In a toy bank's mouth a coin closes the motor's circuit by lying across two metal plates. This is the plate on the left of the mouth's middle line.

1. Coins are 17.9 to 25.75 mm across and weigh up to 9 g. They must lie flat and later slide off toward the rear.
2. The other plate begins 1 mm beyond the middle line; the two must never touch.
3. The plate sits on a plastic insert 1.6 mm thick. The insert has a slot 2.12 mm wide and 1 mm long at the front, 3.2 mm from the middle line, and another 16.3 mm behind it, 2.6 mm from the line. A notch 3.6 mm wide and 2.1 mm deep runs in from the insert's rear edge, 6.8 mm from the line.
4. A 0.9 mm lead comes from below and behind, 6.8 mm from the line. A child joins it by hand, without solder, under a sleeve 5 mm long.
5. The current is 0.12 A, or 0.53 A stalled.
6. Yearly need: 50,000.

Strip steel 0.3 mm thick is stiff enough for a coin and folds easily. It is pierced, blanked and folded, then nickel plated so the contact stays clean.

The plate is 16.1 mm long and reaches from 1 to 13.2 mm off the middle line. That leaves a 2 mm gap to its partner, which even the smallest coin bridges. The top is plain, with nothing for a sliding coin to catch on.

Two 2.2 mm clips fold square down at the front and rear edges and grip in the insert's slots. They come out 1.1 mm below it, enough to bend over. A third tab slopes down at 50° behind the plate, out of the coin's way. It is 7.6 mm long, to take the sleeve, and has a 1 mm hole through which the bare lead is wrapped.

The model, in CadQuery:

```python
"""Left coin plate, mirrored from the right one, so it lies at negative y.

y = 0 is the mouth's middle line; x runs toward the rear, and its zero is 57.5 mm behind the plate.
"""

import math
import cadquery as cq

PLATE_T = 0.3
TAB_W = 2.2
TAB_HOLE = 1
TAB_END = 1.4
COIN_PLATE = [(-73.6, 1), (-57.5, 1), (-57.5, 13.2), (-70.5, 12.6), (-73.6, 9)]
CLIPS = [(COIN_PLATE[0][0], 3.2, -1), (COIN_PLATE[1][0], 2.6, 1), (COIN_PLATE[1][0], 6.8, 1)]  # x, y and way out; the last takes the wire
CLIP_LENGTH = 2.4
TAB_LENGTH, TAB_SLOPE = 7.6, 50
CLIP_ANGLES, CLIP_LEGS = (90, 90, TAB_SLOPE), (CLIP_LENGTH, CLIP_LENGTH, TAB_LENGTH)


def polar(origin, r, angle):
    return origin[0] + r * math.cos(math.radians(angle)), origin[1] + r * math.sin(math.radians(angle))


def offset_point(origin, angle, along, across):
    return polar(polar(origin, along, angle), across, angle + 90)


def bend(t, radius, angle, leg, width):
    """A strip that leaves a plate on z = 0 at x = 0, turns down through the angle, and runs straight on for the length leg."""
    centre, way = (0, -radius), 90 - angle
    return (
        cq.Workplane("XZ")
        .moveTo(0, 0)
        .lineTo(0, t)
        .threePointArc(polar(centre, radius + t, 90 - angle / 2), polar(centre, radius + t, way))
        .lineTo(*offset_point(centre, way, radius + t, -leg))
        .lineTo(*offset_point(centre, way, radius, -leg))
        .lineTo(*polar(centre, radius, way))
        .threePointArc(polar(centre, radius, 90 - angle / 2), (0, 0))
        .close()
        .extrude(width / 2, both=True)
    )


def on_tab():
    """On the underside of a coin plate's wire tab, where its bend ends, with x along it."""
    x, y, _ = CLIPS[2]
    place = cq.Location((x, y, -PLATE_T), (0, TAB_SLOPE, 0)) * cq.Location((0, 0, PLATE_T))
    return cq.Workplane(cq.Plane(place))


def make_right_coin_plate():
    """x along the jaw, y outward, z up from its underside."""
    plate = cq.Workplane("XY").polyline(COIN_PLATE).close().extrude(PLATE_T)
    for (x, y, way), angle, leg in zip(CLIPS, CLIP_ANGLES, CLIP_LEGS):
        clip = bend(PLATE_T, PLATE_T, angle, leg, TAB_W)
        plate = plate.union(clip.rotate((0, 0, 0), (0, 0, 1), 90 - 90 * way).translate((x, y, 0)))
    hole = on_tab().center(TAB_LENGTH - TAB_END, 0).circle(TAB_HOLE / 2).extrude(1, both=True)
    return plate.cut(hole)


piece = make_right_coin_plate()

result = piece.mirror("XZ")
```
